Join a vertical screw drive to a router clamp. Datum: mid-plane, the front faces of two guide blocks (y 0, forward positive), and the lower buffer's contact (z 0). The blocks, 20 x 40 mm at x ±19, z 28, have M3 threads on 15 x 16, 3.5 deep. The clamp's back lies at y 8, with M5 at z 8 and 28, dowels at x ±13, z 47. The screw runs at y -17, in a channel ending at y -29.5. Round it come a 10.2 mm nut barrel, a load cell seated at z 48 on M3 at 8.25 before and behind the axis, and an 18.5 mm spring ending at z 39. Fixed cheeks stand 64 apart. An upper buffer meets z 56 at x 24 and gives 2 mm; sensor screws at x ±7.5 hang 0.6 above that level. The sensor needs a 4 x 3 magnet at x 0, y 4. Drive 170 N, spring 82 N. Twenty yearly.

Plate and tongue are milled from one piece of 6061, which saves a joint in the drive's load path. The plate is 62 x 56 x 8 mm, leaving 1 mm to each cheek. Block screws sit in counterbores with 3.3 mm under the heads: a 6 mm screw then enters 2.7 of the 3.5 mm thread, and the clamp lies flat over them.

The tongue must pass the 18 mm between the blocks, so it is 17 wide. It is 12 high and stops 1.2 short of the channel's wall. With drive and spring both pushing up, 252 N x 17 mm bends its root with about 10 MPa.

The spring is wider than the tongue. Its 19 mm seat, 3 deep, would leave feather edges at the sides, so a 12 mm cross slot removes them and leaves a lip before and behind. A relief 2 mm deep in the top edge keeps the plate off the sensor's screws while the buffer gives; the magnet sits in its floor.

CAD program (build123d, mm):

```python
"""Carriage. A plate on the two guide blocks; its tongue carries load cell and nut, and rests on the spring.
The blocks' front faces, y 0 in the brief, lie at y 84 here; x and z are the brief's."""

from build123d import *

SLEEVE_H = 56
PLATE = 8
SCREW_Y = 67
RAIL_X = 19
RAIL_Y = 74
BLOCK_HOLES = (15, 16)
GUIDE_H = 10
CARRIAGE_Y, CARRIAGE_W = RAIL_Y + GUIDE_H, 62
CLAMP_Y = CARRIAGE_Y + PLATE
RELIEF, RELIEF_Z = (36, 20, 7.5), SLEEVE_H - 2  # in the carriage's top edge, under the home sensor
MAGNET = (4, 3)
MAGNET_HOLE = 4.1
TONGUE_W, TONGUE_END, TONGUE_LOW, TONGUE_H = 17, 55.7, 36, 12
NUT_HOLE = 10.3
CELL_HOLES = [(0, -8.25), (0, 8.25)]
BLOCK_SCREWS = [(x + i * BLOCK_HOLES[0] / 2, SLEEVE_H / 2 + k * BLOCK_HOLES[1] / 2) for x in (-RAIL_X, RAIL_X) for i in (-1, 1) for k in (-1, 1)]
BLOCK_GRIP, BLOCK_SPOT = 3.3, 6
CLAMP_SCREWS, CLAMP_DOWELS = [(0, 8), (0, 28)], [(-13, 47), (13, 47)]
SPRING_SEAT = (19, 3)
SEAT_SLOT = 12
PITCH = {2: 0.4, 2.5: 0.45, 3: 0.5, 4: 0.7, 5: 0.8}
CLEAR = {2: 2.4, 2.5: 2.9, 3: 3.4, 4: 4.5, 5: 5.5}
LEAD_IN = 0.3
DOWEL = 4
TIGHT = 0.02
DOWN = (Align.CENTER, Align.CENTER, Align.MAX)


def placed(place, points):
    return [tuple((place * Pos(*p)).position)[:2] for p in points]


def layer(sketch, z0, z1, mode=Mode.ADD, plane=Plane.XY):
    extrude(plane.offset(z0) * sketch, amount=z1 - z0, dir=plane.z_dir, mode=mode)


FACES = {"+z": lambda p, z: Pos(p[0], p[1], z), "-z": lambda p, z: Pos(p[0], p[1], z) * Rot(180, 0, 0),
         "+y": lambda p, y: Pos(p[0], y, p[1]) * Rot(-90, 0, 0), "-y": lambda p, y: Pos(p[0], y, p[1]) * Rot(90, 0, 0),
         "+x": lambda p, x: Pos(x, p[0], p[1]) * Rot(0, 90, 0), "-x": lambda p, x: Pos(x, p[0], p[1]) * Rot(0, -90, 0)}


def on(face, level, points, frame=Location()):
    """Places on a face that looks the given way, each with its z pointing out of the face."""
    return [frame * FACES[face](p, level) for p in points]


def hole(places, d, depth, mouth=0.0):
    """Holes from a face inward; mouth is the width of a 45 degree lead-in."""
    with Locations(*places):
        Cylinder(d / 2, depth, align=DOWN, mode=Mode.SUBTRACT)
        if mouth:
            Cone(d / 2, d / 2 + mouth, mouth, align=DOWN, mode=Mode.SUBTRACT)


def tapped(places, m, depth):
    """Blind threads; the tap drill runs two pitches deeper."""
    hole(places, m, depth)
    hole(places, m - PITCH[m], depth + 2 * PITCH[m])


def rounded(width, depth, radius, x=0, y=0):
    with BuildSketch(mode=Mode.PRIVATE) as s:
        with Locations((x, y)):
            RectangleRounded(width, depth, radius)
    return s.sketch


CELL_SCREWS = placed(Pos(0, SCREW_Y), CELL_HOLES)
TOP_MAGNET = (0, CARRIAGE_Y + PLATE / 2)


def carriage_outline():
    """The relief keeps it off the home sensor's screws while the upper buffer gives."""
    with BuildSketch(mode=Mode.PRIVATE) as s:
        add(rounded(CARRIAGE_W, SLEEVE_H, 2, 0, SLEEVE_H / 2))
        add(rounded(*RELIEF, 0, RELIEF_Z + RELIEF[1] / 2), mode=Mode.SUBTRACT)
    return s.sketch


def tongue_outline():
    return rounded(TONGUE_W, TONGUE_H, 1, 0, TONGUE_LOW + TONGUE_H / 2)


def spring_seat_outline():
    """The seat is wider than the tongue. A cross slot takes off its feather edges, and leaves a lip before and behind the spring."""
    with BuildSketch(mode=Mode.PRIVATE) as s:
        with Locations((0, SCREW_Y)):
            Circle(SPRING_SEAT[0] / 2)
            SlotCenterToCenter(TONGUE_W, SEAT_SLOT)
    return s.sketch


with BuildPart() as p:
    layer(carriage_outline(), -CLAMP_Y, -CARRIAGE_Y, plane=Plane.XZ)
    layer(tongue_outline(), -CARRIAGE_Y, -TONGUE_END, plane=Plane.XZ)
    hole(on("+y", CLAMP_Y, BLOCK_SCREWS), CLEAR[3], PLATE)
    hole(on("+y", CLAMP_Y, BLOCK_SCREWS), BLOCK_SPOT, PLATE - BLOCK_GRIP)
    hole(on("+y", CLAMP_Y, CLAMP_SCREWS), CLEAR[5], PLATE)
    hole(on("+y", CLAMP_Y, CLAMP_DOWELS), DOWEL - TIGHT, PLATE, LEAD_IN)
    hole(on("+z", TONGUE_LOW + TONGUE_H, [(0, SCREW_Y)]), NUT_HOLE, TONGUE_H)
    tapped(on("+z", TONGUE_LOW + TONGUE_H, CELL_SCREWS), 3, 6.5)
    layer(spring_seat_outline(), TONGUE_LOW, TONGUE_LOW + SPRING_SEAT[1], Mode.SUBTRACT)
    hole(on("+z", RELIEF_Z, [TOP_MAGNET]), MAGNET_HOLE, MAGNET[1])

result = p.part
```
